A tool cart's bottom shelf is 2.66 mm sheet, too thin to carry a castor alone. This part goes under each corner to take the castor's load into the stiff parts around it.

From the castor's centre:
- The castor's plate is 114 mm lengthwise by 102 mm, with M10 bolts on a 92 × 66.7 mm grid.
- The shelf ends 62 mm outward lengthwise, with a side panel standing on its last 2.66 mm.
- The shelf's flat ends 55.8 mm outward crosswise, where a rail folds up. A gusset stands 13 to 16 mm outward, from the shelf's end to 27 mm past the castor's centre.
- The shelf has a 21 mm hole over each of the four bolts, with room for a bolt's head.
- Load: 800 N upward, or 1.6 kN when the cart rocks on two wheels.
- Castor nuts must be tightened from below with nothing held above.
- One part must serve all four corners. 2,400 a year.

The load should reach panel, gusset and rail fold, so the pad runs right out to the shelf's end and to the start of the fold. Inward it goes about 40 mm past the castor's plate, which spreads the load over more shelf. That makes it 160 × 150 mm.

It is a flat laser-cut piece of the same 2.66 mm DC01, which welds readily to the shelf and doubles it to 5.3 mm. Four 10.2 mm holes take M10 weld screws pointing down. Their 20 mm heads lie in the shelf's 21 mm holes, so the pad sits flat against the shelf and is located for welding. Once welded, they can't turn, so only the nuts need a spanner.

The holes sit off-centre in the outline. Because the pad is flat and has no countersinks, turning it over gives the opposite hand, and one cut shape fits every corner. Corners are rounded to 3 mm.

The model, in FreeCAD:

```python
"""Castor pad."""

import FreeCAD as App
import Part
from FreeCAD import Vector

T = 2.66  # 12 gauge
BEND_R = 2.5
OUTER_R = BEND_R + T
CORNER_R = 3
WIDTH = 748
BASE_DEPTH = 756
DECK_W = BASE_DEPTH - 2 * OUTER_R  # flat between the bends
WHEELBASE, TRACK = 624, 634
MOUNT_HOLES = (92, 66.7)
PAD_L, PAD_W = 160, 150  # from under the panel and the rail's fold to well past the castor's plate
STUD_HOLE = 10.2

# carries a castor's four weld screws, and leads its load to panel, gusset and rail
corner = Vector((WIDTH - WHEELBASE) / 2 - PAD_L, (DECK_W - TRACK) / 2 - PAD_W, -T / 2)
pad = Part.makeBox(PAD_L, PAD_W, T, corner)
pad = pad.makeFillet(CORNER_R, [e for e in pad.Edges if e.BoundBox.ZLength > T / 2])

holes = [
    Part.makeCylinder(STUD_HOLE / 2, 2 * T, Vector(x * MOUNT_HOLES[0] / 2, y * MOUNT_HOLES[1] / 2, -T))
    for x in (-1, 1)
    for y in (-1, 1)
]
pad = pad.cut(holes)

result = pad
Part.show(result)
```
